- This lug connects one end of a rotary actuator's shaft to a vehicle's folding link. A second lug holds the shaft's other end.
- Datum: the shaft's axis; angles count from the link's direction.
- Shaft end: a 60 mm face with four M8 threads on a 20 mm radius at 60, 120, 240 and 300°, two 10 mm dowels on the same radius at 0 and 180°, and an oil port in the middle that a 10 mm hose must reach.
- Link: two side plates with 50.8 mm between them, full height from 118 to 45 mm before the axis.
- Lugs stand about 152 mm apart, centre to centre.
- Load: half of 650 N·m about the axis, plus 19 kN along the link from bending.
- Sludge and wash-down; 12 a year.

Torque is what could loosen this joint, so the dowels carry it and the screws only clamp. Half of 650 N·m on two dowels 40 mm apart is 8.1 kN each, across the link. The 19 kN adds 9.5 kN each along it, which makes 12.5 kN, or 159 MPa of shear in a 10 mm pin; a hardened dowel bears several times that.

The lug is milled from 19.05 mm S355 plate, which can be welded between the side plates. That thickness sinks the M8 heads 8.5 mm and still leaves 10.5 mm under them. The root is 50.8 mm wide to fill the gap, and runs 115 mm back for weld length. There 19 kN gives about 20 MPa and 325 N·m about 40 MPa.

Round the shaft the outline grows to a 42 mm radius, which leaves 15 mm outside the counterbores. An 18 mm hole lets the hose through.

Welding moves the lugs, so the dowel holes are reamed afterwards, in line through both. They are 0.03 mm under size to grip the dowels.

CAD program (CadQuery, mm):

```python
"""Yoke lug."""

from math import cos, radians, sin
import cadquery as cq

T19 = 19.05
CORNER = 10  # inside corners that the large end mill leaves
TIGHT = 0.03
CLEAR = {3: 3.4, 4: 4.5, 5: 5.5, 6: 6.6, 8: 9, 10: 11, 12: 13.5}
SINK = {4: 7.6, 5: 9.5, 6: 11, 8: 14, 10: 17, 12: 20}
LINK = 570
TUBE_W = 50.8
YOKE_FULL = LINK - 118
YOKE_LUG_R = 42
FOLD_SHAFT_R, YOKE_DOWEL, YOKE_BORE = 20, (10, 30), 18


def polar(r, angle):
    return (r * cos(radians(angle)), r * sin(radians(angle)))


YOKE_SCREWS = [polar(FOLD_SHAFT_R, a) for a in (60, 120, 240, 300)]
YOKE_DOWELS = [polar(FOLD_SHAFT_R, a) for a in (0, 180)]

tongue = cq.Workplane("XY").box(
    LINK - YOKE_FULL - 3, TUBE_W, T19, centered=(False, True, False)
).translate((-(LINK - YOKE_FULL - 3), 0, 0))

lug = (
    cq.Workplane("XY")
    .circle(YOKE_LUG_R)
    .extrude(T19)
    .union(tongue)
    .edges("|Z")
    .edges(cq.selectors.BoxSelector((-YOKE_LUG_R, -TUBE_W, 0), (-YOKE_LUG_R / 2, TUBE_W, T19)))
    .fillet(CORNER)
)

lug = (
    lug.faces(">Z")
    .workplane(origin=(0, 0, T19))
    .pushPoints(YOKE_SCREWS)
    .cboreHole(CLEAR[8], SINK[8], 8.5)
    .faces(">Z")
    .workplane(origin=(0, 0, T19))
    .pushPoints(YOKE_DOWELS)
    .hole(YOKE_DOWEL[0] - TIGHT)
    .faces(">Z")
    .workplane(origin=(0, 0, T19))
    .hole(YOKE_BORE)  # for a hose to the port in the actuator's shaft
)

result = lug
```
